- Props up the thin plastic roof of a driverless tractor from the steel equipment deck below.
- Datum: the deck's upper face, on the centre line.
- The roof's pads need a straight, level seat 651 mm above the deck, out to 268 mm on each side.
- The deck is 900 mm wide. Boxes and cables fill it to 400 mm on each side of the centre, and must pass underneath.
- A flat steel bar across the deck, for cables, is fixed to the uprights about 210 mm up.
- Someone leaning on the roof may press with 1,000 N in the middle.
- Under cover, but damp and shaken.
- 20 a year.

The space left for uprights is narrow: outside 400 mm, inside the deck's edge at 450 mm. A 30 mm tube centred at 420 mm stands from 405 to 435 mm and fits. One tube bent twice makes both uprights and the seat, with no joints at the corners, where the bending is high.

I choose 30 × 2 mm in S235, which bends and welds easily. Taken as a plain beam of 840 mm, it sees 1,000 × 840 / 4 = 210 Nm on 1,155 mm³, or 182 MPa against 235. The stiff corners make the true value lower.

The bends have a radius of 150 mm, five times the tube's width. That leaves the top straight to 270 mm on each side, just beyond the pads; a larger radius would run into them. The centre line lies 636 mm above the deck, so the top is at 651 mm. Both ends are cut square and welded to the deck. Each hoop weighs under 3 kg.

CAD program (build123d, mm):

```python
"""Hoop."""

from build123d import *

CUT = Mode.SUBTRACT
FRONT_VIEW = Plane.YZ
DECK_Z = 1060
DECK_T = 4
HOOP_TUBE = (30, 2)
HOOP_R = 150
HOOP_Y = 420
HOOP_TOP = 1700

top = HOOP_TOP - DECK_Z - DECK_T
with BuildPart() as hoop:
    with BuildLine(FRONT_VIEW) as path:
        FilletPolyline((-HOOP_Y, 0), (-HOOP_Y, top), (HOOP_Y, top), (HOOP_Y, 0), radius=HOOP_R)
    with BuildSketch(Plane((0, -HOOP_Y, 0))) as section:
        Circle(HOOP_TUBE[0] / 2)
        Circle(HOOP_TUBE[0] / 2 - HOOP_TUBE[1], mode=CUT)
    sweep(section.sketch, path.line)

result = hoop.part
```
